Rings and watches laid in a dresser's jewellery tray should not slide, rattle or get scratched. The lining covers the tray's floor.

- The floor is a flat MDF panel, 559 × 326 mm between the walls, with square inside corners.
- The walls rise 35 mm above the floor, and at least 33 mm should stay free.
- It must lie flat up to the walls, with no bare strip that catches the eye, and go in without trimming.
- It has to stay put when the tray is wiped out or jewellery is lifted.
- Dry indoor use; 5,000 a year.

Felt is soft, grips small things and takes glue well on MDF. Black sets off metal and stones. A thickness of 1 mm is enough on a flat floor and leaves 34 mm of wall.

I make it 558 × 325 mm, 1 mm under the floor each way. It then drops in with about 0.5 mm at each edge, where a full-size piece could ruck up against a wall. It is glued down.

The shape is cut from the roll in one stroke with a steel-rule die. The corners have a 2 mm radius, so the rule can be bent round them.

The part in OpenSCAD (millimetres):

```openscad
// Lining.

$fn = 96;

BOARD = 15;
CORNER_R = 2;
WALL = 12;
WIDTH = 1543;
OVERHANG = 2;
INSIDE_X = WIDTH / 2 - OVERHANG - BOARD;
NARROW = 430;
WIDE = 635;
COLUMN_GAP = 4.5;
COLUMN_X = (WIDE + NARROW) / 2 + COLUMN_GAP;
PARTITION_X = 2 * COLUMN_X - INSIDE_X - BOARD / 2;  // centres the outer openings on their fronts
OPENING = 2 * PARTITION_X - BOARD;
TRAY_L = 350;
SLIDE_SPACE = 13;
BOX_W = OPENING - 2 * SLIDE_SPACE;
FELT = 1;
TRAY_INSIDE = [BOX_W - 2 * WALL, TRAY_L - 2 * WALL];
LINING = [for (size = TRAY_INSIDE) size - 1];

linear_extrude(height = FELT)
    offset(r = CORNER_R)
        offset(delta = -CORNER_R)
            square(LINING, center = true);
```
